Each arm of a bracket-setting robot carries its tool on a hollow post, and one design should serve both the gripper and the nut runner. Heights count from the post's foot, which stands on a plastic sleeve and holds it down. A round stem, 59.6 mm across, rises 41 mm into the post, with M6 threads on four sides at 12 and 30 mm. The tool's two side plates stand 70 mm apart and have M5 holes at 138 and 156 mm, 18 mm to each side of the middle. On one of those sides sit a range sensor (two M3, 38 mm apart, at 54 mm, with its cable behind) and a camera holder (two M4, at 79 and 117 mm). Nut running gives pulses of 150 N m in bending. 40 a year.

Side plates and sensors want flat faces, while the stem is round. A square tube suits both: 70 × 70 × 5 mm in 6061-T6, sawn to 166 mm. Its 60 mm inside takes the stem with 0.2 mm of room at each face, and the eight M6 screws pull through the middle of the flats, just where the stem lies closest. Stock tube can be some tenths tighter than its nominal size, which would use up that room, so the foot must also be bored to 60 mm diameter, 42 mm deep; in a tube of true size the cutter only grazes the flats.

Bending asks little. The section modulus is 26,300 mm³, so a pulse of 150 N m gives 150,000 / 26,300 = 6 MPa. The 5 mm wall is there for the threads: it holds six turns of M5, so that no loose nuts have to be held inside the tube.

The M5 threads are the same on both sides, so gripper and nut runner fit the same post. Sensor and camera threads lie on one side only, with an 8.5 mm hole for the sensor's cable. All holes are drilled in one jig, because the camera's aim depends on them.

CAD program (build123d, mm):

```python
"""Tool post."""

import math
from build123d import *

CLEAR = {2: 2.4, 3: 3.4, 4: 4.5, 5: 5.5, 6: 6.6, 8: 9, 10: 11, 12: 13, 16: 17, 20: 21}
SLEEVE_END = 124
POST, POST_WALL, POST_R, POST_END, RANGER_HOLE = 70, 5, 2, 290, 8.5
POST_SCREW_Z, RANGER_Z, CAMERA_Z, CHEEK_SCREWS = (136, 154), 178, 222, ((-18, 262), (18, 262), (-18, 280), (18, 280))
HOLDER_SCREW_Z = 19
DOWN = (Align.CENTER, Align.CENTER, Align.MAX)
FLIP = Rot(180, 0, 0)


def frame(origin, x, z):
    return Location(Plane(origin, x_dir=x, z_dir=z))


def circle_of(count, diameter, z, start=0, down=False):
    """Places on a bolt circle."""
    return [Rot(0, 0, start + 360 * k / count) * Pos(diameter / 2, 0, z) * (FLIP if down else Pos()) for k in range(count)]


def drill(places, diameter, depth):
    """Holes that go down from each place."""
    with Locations(*places):
        Cylinder(diameter / 2, depth, align=DOWN, mode=Mode.SUBTRACT)


def both(size):
    return (-size, size)


def post_screws(x):
    return [place * Rot(0, 90, 0) for z in POST_SCREW_Z for place in circle_of(4, 2 * x, z)]


def on_side(x, z, y):
    """A place on a tool's face toward -y or +y, looking out."""
    return frame((x, y, z), (1, 0, 0), (0, math.copysign(1, y), 0))


def box_section(size, wall, radius):
    with BuildSketch() as sketch:
        RectangleRounded(size, size, radius)
        if radius > wall:
            RectangleRounded(size - 2 * wall, size - 2 * wall, radius - wall, mode=Mode.SUBTRACT)
        else:
            Rectangle(size - 2 * wall, size - 2 * wall, mode=Mode.SUBTRACT)
    return sketch.sketch


half = POST / 2
with BuildPart() as post:
    extrude(box_section(POST, POST_WALL, POST_R), POST_END - SLEEVE_END, dir=(0, 0, 1))
    down = Pos(0, 0, -SLEEVE_END)
    drill([down * place for place in post_screws(half)], CLEAR[6], POST_WALL)
    drill([down * on_side(x, z, y) for x, z in CHEEK_SCREWS for y in both(half)], 5, POST_WALL)
    drill([down * on_side(0, CAMERA_Z + z, -half) for z in both(HOLDER_SCREW_Z)], 4, POST_WALL)
    drill([down * on_side(x, RANGER_Z, -half) for x in both(19)], 3, POST_WALL)
    drill([down * on_side(0, RANGER_Z, -half)], RANGER_HOLE, POST_WALL)

result = post.part
```
